Your part joins a robot arm's first joint to the block on top of a lift column. Datum: the block's top face and the arm's vertical axis.

Below: the block has a 110 mm bore. Six M10 screws come up through it on a 168 mm circle, at 0°, 60° and so on, and stand 21 mm proud. An 8 mm dowel stands 10 mm proud on the same circle at 30°.

Above: the joint has a spigot, 142 mm across and 18 long. Round it, 9 mm below its shoulder, are twelve radial places at 30° pitch from 15°: spring pins of 6 mm at 15°, 135° and 225°, M6 threads at the rest. The joint's shoulder must sit 28 mm above the block. A cable harness passes through the middle.

An emergency stop twists or tilts it with 1,380 N m. 200 a year.

Both neighbours centre on round fits, so this is a turned ring of 6061-T6, drilled afterwards.

Underneath, a pilot 4 mm high enters the 110 mm bore. On top, a 142 mm bore, 23 mm deep, takes the spigot. A 90 mm hole is left for the harness.

The outside is 194 mm. That makes the wall round the spigot 26 mm thick and puts the M10 threads in its middle, with 8 mm of metal on either side. The threads go right through, so the screws engage over their full 21 mm. Tilting adds 2 × 1,380 / (6 × 0.084) = 5.5 kN to the worst screw.

The radial holes start at 15°, so they pass midway between M10 threads and dowel. Nine are countersunk for M6; three are plain 6.1 mm for the pins. In a stop each pin carries 1,380 / (3 × 0.071) = 6.5 kN, which over 25 mm of wall is about 43 MPa in the aluminium. The pins' uneven spacing lets the arm go on one way only.

The model, in FreeCAD:

```python
"""Arm foot."""

import FreeCAD as App
import Part
from FreeCAD import Vector
from math import cos, radians, sin

CLEARANCE = 6.6
SUNK_HEAD, SUNK = 13.44, 0.4  # ISO 10642: head; how far a head lies under a round face
SLIP = 0.025
LEAD = 0.5  # lead-in chamfer
PIN_PLAY = 0.1  # the necks' spring pins lie in holes of H12
BOLTS, PINS = 12, (0, 4, 7)
SPIGOT_R, SPIGOT_H, RADIAL_M = 71, 18, 6
FOOT_R, FOOT_H, FOOT_BOLT_R, FOOT_BOLTS, FOOT_PILOT, FOOT_DOWEL = 97, 28, 84, 6, 55, 8  # bolts, pilot and dowel
FOOT_DOWEL_AT = (FOOT_BOLT_R * cos(radians(30)), FOOT_BOLT_R * sin(radians(30)))
Z = Vector(0, 0, 1)


def profile(*corners):
    """Half section of a round piece, from corners (r, z) or (r, z, chamfer)."""
    places = [Vector(corner[0], 0, corner[1]) for corner in corners]
    points = []
    for k, corner in enumerate(corners):
        here = places[k]
        if len(corner) == 3:
            for other in (places[k - 1], places[(k + 1) % len(places)]):
                points.append(here + (other - here).normalize() * corner[2])
        else:
            points.append(here)
    return Part.Face(Part.makePolygon(points + points[:1]))


def turn(face):
    return face.revolve(Vector(0, 0, 0), Z, 360)


def countersink(depth):
    """Hole for an ISO 10642 screw; the origin is the top of the head."""
    head, clear = SUNK_HEAD / 2, CLEARANCE / 2
    return turn(profile((0, 1), (head + 1, 1), (clear, clear - head), (clear, -depth), (0, -depth)))


def circle_of(radius, count, z=0, phase=0):
    angles = [radians(phase + 360 * k / count) for k in range(count)]
    return [Vector(radius * cos(a), radius * sin(a), z) for a in angles]


def spokes(radius, count, z, phase=0):
    """Places round a barrel, each with its z pointing outward."""
    return [App.Placement(spot, App.Rotation(Z, Vector(spot.x, spot.y, 0)))
            for spot in circle_of(radius, count, z, phase)]


def radial_screws(radius, z):
    """The screws that hold a spigot in a neck."""
    return [spot for k, spot in enumerate(spokes(radius, BOLTS, z, 180 / BOLTS)) if k not in PINS]


def radial_pins(radius, z):
    """The spring pins between them, which carry the torque without play. They fit one way round only, and are driven on inward to part the joint"""
    return [spot for k, spot in enumerate(spokes(radius, BOLTS, z, 180 / BOLTS)) if k in PINS]


def neck_holes(face_z, outside):
    """The holes in a neck for the radial screws and pins."""
    z = face_z - SPIGOT_H / 2
    screw = countersink(outside - SPIGOT_R + 1)
    depth = outside - SPIGOT_R + 2
    pin = Part.makeCylinder((RADIAL_M + PIN_PLAY) / 2, depth, Vector(0, 0, -depth))
    return ([screw.transformed(spot.toMatrix()) for spot in radial_screws(outside - SUNK, z)]
            + [pin.transformed(spot.toMatrix()) for spot in radial_pins(outside + 1, z)])


foot = turn(profile((FOOT_PILOT - 10, -4, 1), (FOOT_PILOT - SLIP, -4, LEAD), (FOOT_PILOT - SLIP, 0), (FOOT_R, 0, LEAD), (FOOT_R, FOOT_H, 1),
                    (SPIGOT_R, FOOT_H, LEAD), (SPIGOT_R, 5), (FOOT_PILOT - 10, 5, 1)))
holes = neck_holes(FOOT_H, FOOT_R)
holes += [Part.makeCylinder(10 / 2, FOOT_H, spot) for spot in circle_of(FOOT_BOLT_R, FOOT_BOLTS)]
holes.append(Part.makeCylinder((FOOT_DOWEL + 0.02) / 2, 12, Vector(*FOOT_DOWEL_AT, 0)))

result = foot.cut(holes)
Part.show(result)
```
